Subject: clamp for the squeegee's rear rubber, 50 a year.

The rubber is 4 mm thick and lies against the rear of a plastic body, a convex arc of 760 mm radius that ends 412 mm to each side of the centreline. Your part presses it there, evenly, down to about 3.8 mm. It has to come right off, so that a cleaner can change the rubber.

Heights are measured down from the underside of the squeegee's top plate. The plastic body is 30 deep and the rubber 49. Three M5 screws go into the body 13 down, on the centreline and at 335 to each side, measured straight across to where they cross the 760 arc. The top plate's rear edge lies at 766.8 mm radius; please stay flush with it, since luggage and skirting boards catch on edges. The part is wet all day.

The strap is a strip some 870 mm long. I roll it to an inside radius of 763.8 mm, which is the body's 760 plus the squeezed rubber. It then touches all along before the screws are tight.

Touching is not pressing, though, and with your three screws alone it would miss the even 3.8 mm. With rubber of about 2 MPa, the squeeze takes 2 x 0.2 / 4 x 28.7 = 2.9 N per mm of strap, or 1000 N over the 348 mm between two of those three. A 28.7 x 3 aluminium strip, held at both ends, would bow out 24 mm under that, and its curve does not help, since nothing pulls its ends round. The rubber would be squeezed near the screws and stay at nearly 4 mm between them. So the strap has 15 screws, 58 mm apart round the arc: your three, five more in each gap and one beyond each end screw. It then bows only 0.02 mm between them, and lifts under 0.1 mm at its free ends, provided the rubber can slide as it is squeezed. Gripped dry, a strip so wide and thin is some 18 times as stiff, and the bow would be over 0.3 mm, more than the squeeze itself. So wet both faces of the rubber with soapy water before tightening the screws, and see that the strap comes flush with the top plate midway between them.

The twelve added screws are M5x16 and reach 9 mm into the body. Their low, round button heads stand 2.75 mm proud of the strap. I ask the body's designer for twelve more M5 threads, 13 down and every 4.36 degrees round the arc from the centreline, drilled no deeper than 15 mm, since the body is only 18 thick at the end pair. I ask the rubber's designer for twelve more 5.5 mm holes in line with them.

The thickness is 3 mm: 763.8 + 3 = 766.8, flush with the top plate. 5052 sheet, laser-cut, rolled and anodised, suits the wet.

It starts 0.3 mm under the top plate, so it clamps the rubber and does not jam against the plate. It ends 29 down, 1 mm short of the body's lower edge, which leaves 20 mm of rubber free to bend. Plain 5.5 mm holes take the 15 screws, and with all of those out the strap and the rubber both come away.

The model, in CadQuery:

```python
"""Rear wall. A loose strap: its screws clamp the blade (the rubber) on the plastic body, and with them out both come off.
z points up, with the top plate's underside at z = 74; the arcs are centred on the z axis, and the rear is toward -y."""

import math
import cadquery as cq

CLEAR = {3: 3.4, 4: 4.5, 5: 5.5, 6: 6.6, 8: 9, 10: 11}
BLADE_T = 4
BLADE_SQUEEZE = 0.2
REAR_R = 760
WALL_T = 3
WALL_Z = 45
WALL_END = 412
CROWN_Z = 74
WALL_OUT = BLADE_T - BLADE_SQUEEZE + WALL_T
THUMB_X = 335
BLADE_SCREW_Z = 61
WALL_TOP = CROWN_Z - 0.3

REAR_STEP = math.degrees(math.asin(THUMB_X / REAR_R)) / 6  # 58 mm round the arc; at wider gaps the strap bows off the blade

outside = REAR_R + WALL_OUT
inside = outside - WALL_T
end_y = -math.sqrt(inside**2 - WALL_END**2)
grow = outside / inside

wall = (
    cq.Workplane("XY", origin=(0, 0, WALL_Z))
    .moveTo(-WALL_END, end_y)
    .threePointArc((0, -inside), (WALL_END, end_y))
    .lineTo(WALL_END * grow, end_y * grow)
    .threePointArc((0, -outside), (-WALL_END * grow, end_y * grow))
    .close()
    .extrude(WALL_TOP - WALL_Z)
)

screw = cq.Workplane("XZ", origin=(0, -REAR_R, BLADE_SCREW_Z)).circle(CLEAR[5] / 2).extrude(20)
for k in range(-7, 8):
    wall = wall.cut(screw.rotate((0, 0, 0), (0, 0, 1), k * REAR_STEP))

result = wall
```
